At the end of each drone arm, something has to hold the motor, house its speed controller and grip the arm. Measure from the rotor's upright axis and the arm tube's level axis. The carbon tube, 30 ±0.1 outside and 28 inside, comes from the hub and ends 56.5 mm short of the rotor's axis.

The motor's flange, 87 across, sits 9 above the tube's axis, with four M4 threads on a 32 circle and a 25 mm pilot reaching 1.8 down. Inside the pilot the turning shaft reaches 4 down. Its wires come down 31 mm to the side, through a grommet for a 12 mm hole. The controller, 56 x 36 x 12, is mounted on a separate flat lid from below; its leads arrive through the tube and a like grommet in a 2 mm wall. Thrust reaches 73 N and torque 2.2 N m. The motor's heat must get out, in rain and dust. The pod should come off the tube for repair. Make 300 a year.

Carbon tube dislikes point loads, so the pod grips it all round. A sleeve, 33 mm outside and 30.2 inside, holds 43.5 mm of tube. A fin beneath carries two M3 pinch screws, and a 1.5 mm slit lets the sleeve close. The saw cut runs out past the tube's end, so the slit is open along the whole grip. A rivet through one hole sets the rotor upright, and is drilled out when the pod has to come off.

The body is a shallow round box, 87 across to match the motor's flange and take its heat. It is 20 high, with a 2 mm deck and 1.6 mm walls. With the controller and a 0.5 mm thermal pad on the lid, 5.5 mm stays free under the deck for wires and screw heads. In the middle the turning shaft takes 2 mm of that, so the wires are kept to the sides. Four bosses take the lid's M2.5 screws.

It is milled from 6061, which conducts heat well and needs no mould at this volume. The pocket opens downward in one direction, and the slit is sawn last, so that the sleeve is still stiff when it is bored.

The part in CadQuery (millimetres):

```python
"""Motor pod."""

import math
import cadquery as cq

PITCH = {2: 0.4, 2.5: 0.45, 3: 0.5, 4: 0.7, 5: 0.8}  # ISO 261 coarse
CLEAR = {2: 2.2, 2.5: 2.9, 3: 3.4, 4: 4.5}  # ISO 273


def polar(radius, angle):
    return radius * math.cos(math.radians(angle)), radius * math.sin(math.radians(angle))


ROTOR_R = 765
FOLD_R = 137
WEB_T = 2
GROMMET_HOLE = 12
GROMMET_ROOM = 17
TUBE_L = 552
SOCKET_SEAT = 19.5
SOCKET_BORE = 30.2
RIVET_HOLE = 3.1
POD_D, POD_LOW, POD_TOP, POD_WALL, POD_DECK, POD_FLAT = 87, -11, 9, 1.6, 2, -40
SLEEVE_D, SLEEVE_END, SLEEVE_BORE, SLEEVE_RELIEF = 33, -100, SOCKET_BORE, 89
SCARF_X, SCARF_ANGLE = -56, 20  # the sleeve's crown slopes down to the motor
POD_RIVET = -82
SLEEVE_SEAT = FOLD_R + SOCKET_SEAT + TUBE_L - ROTOR_R
FIN_W, FIN_LOW, FIN_KNEE, FIN_TOE, FIN_BLEND = 12, -24, -66, -46, 7.5
SLIT_W, SLIT_END, SAW_D, SAW_Z = 1.5, -65, 40, -33  # the saw's rim runs out past the tube's seat
PINCH_X, PINCH_Z, PINCH_SEAT, PINCH_BORE = (-92, -74), -19.8, 4, 6.2
POD_WIRE_Z, POD_WEB = -1.5, POD_FLAT + POD_WALL
COVER_BOSS = 6.4
COVER_THREAD = 6
COVER_SCREWS = [polar(39.5, 45 + 90 * k) for k in range(4)]  # M2.5
MOTOR_SCREWS = [polar(16, 45 + 90 * k) for k in range(4)]  # M4 on a 32 circle
MOTOR_PILOT = 25.02
PHASE_R = 31


def tapped_hole(d, depth):
    """Blind thread along +Z, drilled three pitches deeper."""
    core, deep = (d - PITCH[d]) / 2, depth + 3 * PITCH[d]
    return (
        cq.Workplane("XZ")
        .polyline([(0, 0), (d / 2, 0), (d / 2, depth), (core, depth), (core, deep), (0, deep + 0.6 * core)])
        .close()
        .revolve(360, (0, 0), (0, 1))
    )


def pod_outline():
    """Round, and cut off flat where the sleeve grows out of it."""
    return (
        cq.Sketch()
        .circle(POD_D / 2)
        .push([(-POD_D / 2, 0)])
        .rect(POD_D, SLEEVE_D)
        .reset()
        .clean()
        .vertices()
        .filter(lambda v: POD_FLAT - 1 < v.X < 0)
        .fillet(5.5)
        .reset()
        .push([(POD_FLAT - POD_D / 2, 0)])
        .rect(POD_D, POD_D, mode="s")
        .reset()
    )


section = (
    cq.Sketch()
    .circle(SLEEVE_D / 2)
    .push([(0, FIN_LOW / 2)])
    .rect(FIN_W, -FIN_LOW)
    .reset()
    .clean()
    .vertices()
    .filter(lambda v: abs(v.X) < FIN_W / 2 + 0.01 and v.Y > FIN_LOW + 1)
    .fillet(FIN_BLEND)
    .reset()
)
under = -SLEEVE_D / 2 - 0.2
sleeve = (
    cq.Workplane("YZ", origin=(SLEEVE_END, 0, 0))
    .placeSketch(section)
    .extrude(POD_FLAT - SLEEVE_END)
    .cut(
        cq.Workplane("XZ")
        .polyline([(FIN_KNEE, FIN_LOW), (POD_FLAT, FIN_LOW), (POD_FLAT, under), (FIN_TOE, under)])
        .close()
        .extrude(SLEEVE_D, both=True)
    )
    .cut(
        cq.Workplane("XY", origin=(SCARF_X, 0, SLEEVE_D / 2))
        .transformed(rotate=(0, SCARF_ANGLE, 0))
        .rect(100, 100)
        .extrude(SLEEVE_D)
    )
    .cut(cq.Workplane("XY", origin=(0, 0, POD_TOP)).circle(SLEEVE_RELIEF / 2).extrude(SLEEVE_D))
)

room = (
    cq.Sketch()
    .circle(POD_D / 2 - POD_WALL)
    .push([(POD_WEB - POD_D / 2, 0)])
    .rect(POD_D, POD_D, mode="s")
    .reset()
    .push([cq.Location((x, y, 0), (0, 0, 1), 45 + 90 * k) for k, (x, y) in enumerate(COVER_SCREWS)])
    .circle(COVER_BOSS / 2, mode="s")
    .reset()
    .clean()
    .vertices()
    .filter(lambda v: abs(v.Y) > 1 and abs(math.hypot(v.X, v.Y) - POD_D / 2 + POD_WALL) < 0.01)
    .fillet(3.5)
    .reset()
)

pod = (
    cq.Workplane("XY", origin=(0, 0, POD_LOW))
    .placeSketch(pod_outline())
    .extrude(POD_TOP - POD_LOW)
    .union(sleeve)
    .cut(
        cq.Workplane("XY", origin=(0, 0, POD_LOW))
        .placeSketch(room)
        .extrude(POD_TOP - POD_DECK - POD_LOW)
    )
)

# tube socket
pod = pod.cut(
    cq.Workplane("YZ", origin=(SLEEVE_END, 0, 0)).circle(SLEEVE_BORE / 2).extrude(SLEEVE_SEAT - SLEEVE_END)
)
pod = (
    pod.faces("<X")
    .edges("%CIRCLE")
    .filter(lambda e: abs(e.radius() - SLEEVE_BORE / 2) < 0.01)
    .chamfer(0.4)
)

# wire grommet
pod = pod.cut(
    cq.Workplane("YZ", origin=(SLEEVE_SEAT, 0, POD_WIRE_Z))
    .circle(GROMMET_ROOM / 2)
    .extrude(POD_WEB - WEB_T - SLEEVE_SEAT)
).cut(cq.Workplane("YZ", origin=(POD_WEB, 0, POD_WIRE_Z)).circle(GROMMET_HOLE / 2).extrude(-WEB_T))

# slit and pinch screws
pinch = [(x, PINCH_Z) for x in PINCH_X]
pod = (
    pod.cut(
        cq.Workplane("XZ")
        .center(SLEEVE_END, SAW_Z)
        .slot2D(2 * (SLIT_END - SLEEVE_END) + SAW_D, SAW_D)
        .extrude(SLIT_W / 2, both=True)
    )
    .cut(
        cq.Workplane("XZ", origin=(0, PINCH_SEAT, 0)).pushPoints(pinch).circle(PINCH_BORE / 2).extrude(-FIN_W)
    )
    .cut(cq.Workplane("XZ").pushPoints(pinch).circle(CLEAR[3] / 2).extrude(-FIN_W))
    .cut(cq.Workplane("XZ").pushPoints(pinch).circle(3 / 2).extrude(FIN_W))
)

# rivet, motor and phase wires
deck = cq.Workplane("XY", origin=(0, 0, POD_TOP))
pod = (
    pod.cut(cq.Workplane("XY").center(POD_RIVET, 0).circle(RIVET_HOLE / 2).extrude(SLEEVE_D))
    .cut(deck.circle(MOTOR_PILOT / 2).extrude(-POD_DECK))
    .cut(deck.pushPoints([(0, PHASE_R)]).circle(GROMMET_HOLE / 2).extrude(-POD_DECK))
    .cut(deck.pushPoints(MOTOR_SCREWS).circle(CLEAR[4] / 2).extrude(-POD_DECK))
)

# cover screws
cover_hole = tapped_hole(2.5, COVER_THREAD)
for x, y in COVER_SCREWS:
    pod = pod.cut(cover_hole.translate((x, y, POD_LOW)))

result = pod
```
